To keep an underwater vehicle of 311 litres in balance as the water changes from salt to fresh, crew take weights off its flanks one at a time. Each should weigh 0.6 to 0.65 kg in sea water. On each flank they stack on a flat 140 mm long and about 41 mm wide, under a fairing that leaves room for 140 x 100 mm, over two M6 studs that are 80 mm apart and stand 58 mm proud; a washer and nut on top take 6.8 mm. Five are normally fitted, and there must be room for a sixth. The place floods with sea water. A hundred a year are needed.

Steel is the cheap way to put this weight into the space. Six plates must fit in 58 - 6.8 = 51 mm, so each can be 8 mm thick. At 130 x 90 mm the plate weighs 0.72 kg in air and 0.63 kg in sea water, and leaves 5 mm of the room free all round; it rests on the flat with its middle.

A flat plate with two holes is a laser job in S235, with nothing to machine afterwards. It is hot-dip galvanised, since it lies in sea water and gets scratched each time it is handled.

The holes are 9 mm for 6 mm studs. Zinc runs can build up in them and the plate still drops on without filing, and a few millimetres of play do not matter to trim. Corners are rounded to 6 mm for the hands.

The part in CadQuery (millimetres):

```python
"""Trim weight."""

import cadquery as cq

BOTH = (1, -1)
CLEAR = {2.5: 2.9, 3: 3.4, 4: 4.5, 5: 5.5, 6: 6.6, 8: 9}  # ISO 273 medium
TRIM = (130, 90, 8)
TRIM_STUD_X = 40
TRIM_STUDS = [(s * TRIM_STUD_X, 0) for s in BOTH]
size = TRIM
studs = TRIM_STUDS
hole = CLEAR[8]

weight = (
    cq.Workplane("XY")
    .box(*size, centered=(True, True, False))
    .edges("|Z")
    .fillet(6)
    .faces(">Z")
    .workplane(origin=(0, 0, size[2]))
    .pushPoints(studs)
    .hole(hole)
)

result = weight
```
